- Two infrared lamps and one infrared receiver sit side by side on a board in a toy robot's chest. This part keeps the lamps' light from reaching the receiver inside the chest.
- Datum: x from the middle, y to the back. All three lie at one height, at x −12, 0 and 12 mm, with the receiver in the middle.
- Board face: y −26. Inside of the chest wall: about y −41.6 at the middle and −41.1 at x ±18.
- In front of each lies a window of 8, 9.5 and 8 mm. Their flanges are 9.2, 10.7 and 9.2 mm across and 0.9 mm thick, with their backs at y −40. They need something to rest on.
- The board is screwed down last and can press on the part.
- No other load; dry, indoors. 100,000 a year.

An open path between a lamp and the receiver would make the robot see its own light, so each gets a closed tube from board to wall. Black ABS stops the light, and a moulding makes all three tubes at once. At the 12 mm pitch their outsides, 11.8 and 13.3 mm across at the board, run into each other. That gives one solid piece with at least 3.6 mm of plastic between the bores behind the windows.

The front end follows the curve of the chest 0.1 mm short of the wall. From y −40 forward each bore widens to 9.4 or 10.9 mm, which seats the window's flange with 0.2 mm of play. Behind that the bores are 7.6 and 9.1 mm at the board and taper slightly toward the windows, so the core pins pull out from the board's side. The part needs no fasteners: the board traps it against the chest.

The part in FreeCAD (millimetres):

```python
"""Sensor shroud. Three black tubes from the board to the chest's wall, so that no light of the infrared lamps reaches the receiver from inside."""

import math
import FreeCAD as App
import Part
from FreeCAD import Vector


def tan(degrees):
    return math.tan(math.radians(degrees))


RIB_DRAFT = 0.6
END_DRAFT = 1.0
TORSO = [(207, -37, 37, -20, 22, (4, 3.4)), (214, -38.5, 38.5, -24, 25, (4, 3.4)), (225, -44, 44, -31.5, 29, (4, 3.2)),
         (242, -49, 49, -38, 33, (4, 3)), (262, -53, 53, -41, 34, (4, 3)), (279, -54, 54, -37.5, 33.5, (4, 3)),
         (292, -54, 54, -30, 31, (3.8, 3)), (306, -53, 53, -27, 30, (3, 2.8))]
TORSO_TOP = (15, 2, 2.6)
WINDOWS, WINDOW_Z = [(-12, 8), (0, 9.5), (12, 8)], 262
CHEST_BOARD_Y = -26
LENS_SEAT = 40
UPRIGHT = App.Placement(Vector(), App.Rotation(Vector(0, 0, 1), Vector(1, 0, 0), Vector(0, 1, 0)))     # rows of z, x, y


def front(x, h0):
    """The placement at height h0 (toward -y) on a window's axis; local x points to the middle tube."""
    turn = App.Rotation(Vector(1, 0, 0), 90) * App.Rotation(Vector(0, 0, 1), 180 if x > 0 else 0)
    return App.Placement(Vector(x, -h0, WINDOW_Z), turn)


def peg(x, d, h0, h1, draft=1.0):
    """A round post of diameter d at h0 that leans in toward h1."""
    solid = Part.makeCone(d / 2, d / 2 - (h1 - h0) * tan(draft), h1 - h0)
    solid.Placement = front(x, h0)
    return solid


def rod(x, d, h0, h1):
    solid = Part.makeCylinder(d / 2, h1 - h0)
    solid.Placement = front(x, h0)
    return solid


def pin_hole(x, d, h0, h1):
    """A cored hole of diameter d at its mouth, h0."""
    return peg(x, d, h0, h1, RIB_DRAFT)


def evenly(fine, steps, count):
    """Points at even distances along fine, whose steps have the given lengths."""
    run = [0]
    for step in steps:
        run.append(run[-1] + step)
    out, i = [], 0
    for k in range(count):
        s = run[-1] * k / (count - 1)
        while i < len(steps) - 1 and run[i + 1] <= s:
            i += 1
        out.append([a + (b - a) * (s - run[i]) / (run[i + 1] - run[i]) for a, b in zip(fine[i], fine[i + 1])])
    return out


def spline(points, first, last):
    """The cubic curve through points at parameters 0, 1, 2..., with the given derivatives at its ends."""
    start, finish = points[0] + first / 3, points[-1] - last / 3
    right = [p * 6 for p in points[1:-1]]
    right[0] = right[0] - start * 1.5
    right[-1] = right[-1] - finish * 1.5
    size = [3.5] + [4.0] * (len(right) - 2) + [3.5]
    for k in range(1, len(right)):
        right[k] = right[k] - right[k - 1] / size[k - 1]
        size[k] -= 1 / size[k - 1]
    inner = [right[-1] / size[-1]]
    for k in reversed(range(len(right) - 1)):
        inner.append((right[k] - inner[-1]) / size[k])
    poles = [points[0], start] + inner[::-1] + [finish, points[-1]]
    curve = Part.BSplineCurve()
    curve.buildFromPolesMultsKnots(poles, [4] + [1] * len(right) + [4], [float(k) for k in range(len(points))], False, 3)
    return curve


def section(x, y0, y1, z0, power, mid, slope):
    """The front half of the outline across X at x: y0 to y1 wide at height mid, down to z0. power: 2 an ellipse, 6 nearly square. It leans in from mid by slope."""
    y, half, high = (y0 + y1) / 2, (y1 - y0) / 2, z0 - mid
    lean = min(slope * abs(high), 0.6 * half)
    turns = [k * math.pi / 200 for k in range(201)]
    rise = [math.sin(t) ** (2 / power) if 0 < k < 200 else 0 for k, t in enumerate(turns)]
    fine = [(y + (half - lean * r) * math.copysign(abs(math.cos(t)) ** (2 / power), math.cos(t)), mid + high * r) for t, r in zip(turns, rise)]
    steps = [math.dist(a, b) for a, b in zip(fine, fine[1:])]
    points = [Vector(x, *p) for p in evenly(fine, steps, 13)]
    ways = [Vector(0, -lean, way * high).normalize() * (sum(steps) / 12) for way in (1, -1)]
    return Part.Wire([spline(points, *ways).toShape(), Part.LineSegment(points[-1], points[0]).toShape()])


def through(rows, x):
    """The row at x, on curves that pass through the given rows and never overshoot them."""
    rates = [[(v - u) / (b[0] - a[0]) for u, v in zip(a, b)] for a, b in zip(rows, rows[1:])]
    slopes = [rates[0], *([2 * p * q / (p + q) if p * q > 0 else 0 for p, q in zip(a, b)] for a, b in zip(rates, rates[1:])), rates[-1]]
    k = min(max(sum(r[0] <= x for r in rows) - 1, 0), len(rows) - 2)
    h = rows[k + 1][0] - rows[k][0]
    t = (x - rows[k][0]) / h
    return [(1 + 2 * t) * (1 - t) ** 2 * a + t * (1 - t) ** 2 * h * p + t * t * (3 - 2 * t) * b + t * t * (t - 1) * h * q
            for a, b, p, q in zip(rows[k], rows[k + 1], slopes[k], slopes[k + 1])]


def laid(rows, wall, mid, end, count):
    """Rows at even steps along the outline, moved inward by wall. The end (depth, fullness across, fullness in height) closes round; the start is cut square."""
    rows = [(*r[:5], *r[5]) for r in rows]
    x0, x1 = rows[0][0] - abs(wall) / 2, rows[-1][0] - wall
    fine = []
    for k in range(241):
        x = x0 + (x1 - x0) * (1 - math.cos(math.pi * (0.012 + 0.976 * k / 240))) / 2
        row, before, after = through(rows, x), through(rows, x - 2), through(rows, x + 2)
        y0, y1, z0, z1 = (row[i] + wall * math.hypot(1, (after[i] - before[i]) / 4) * (1 if i % 2 else -1) for i in range(1, 5))
        fy = fz = 1
        left = x1 - x
        if left < end[0] - wall:
            fy, fz = ((1 - (1 - left / (end[0] - wall)) ** p) ** (1 / p) for p in end[1:])
        y = (y0 + y1) / 2
        if min(fy, fz) > 0.1:
            fine.append((x, y + (y0 - y) * fy, y + (y1 - y) * fy, mid + (z0 - mid) * fz, mid + (z1 - mid) * fz, *row[5:]))
    steps = [math.hypot(b[0] - a[0], max(abs(v - u) for u, v in zip(a[1:5], b[1:5]))) for a, b in zip(fine, fine[1:])]
    return evenly(fine, steps, count)


def body(at, rows, wall, end, draft=2.0, count=22):
    """The front half of a smooth solid through rows, moved inward by wall. It reaches a little past the middle."""
    mid = 0.9
    rows = laid(rows, wall, mid, end, count)
    near = [(rows[max(k - 1, 0)], rows[min(k + 1, len(rows) - 1)]) for k in range(len(rows))]
    steep = [min(math.hypot(1, max(abs(b[1] - a[1]), abs(b[2] - a[2])) / (b[0] - a[0])), 4) for a, b in near]
    wires = []
    for r, s in zip(rows, steep):
        angle = -END_DRAFT * (rows[0][0] + rows[-1][0] - 2 * r[0]) / (rows[-1][0] - rows[0][0])
        fan = App.Placement(Vector(), App.Rotation(Vector(0, 1, 0), angle), Vector(r[0], 0, mid))
        wire = section(*r[:4], r[6], mid, tan(draft) * s)
        wire.Placement = at * fan
        wires.append(wire)
    return Part.makeLoft(wires, True, False, False, 8)


# Pads that stand as high as a larger skin
trunk = body(UPRIGHT, TORSO, -0.5, TORSO_TOP, count=26)
pegs = [peg(x, d + 3.8, -CHEST_BOARD_Y, 45, RIB_DRAFT) for x, d in WINDOWS]
shroud = trunk.common(pegs[0].fuse(pegs[1:]).removeSplitter())

for x, d in WINDOWS:
    shroud = shroud.cut(pin_hole(x, d - 0.4, -CHEST_BOARD_Y - 1, 45))
    shroud = shroud.cut(rod(x, d + 1.4, LENS_SEAT, 45))

result = shroud
Part.show(result)
```
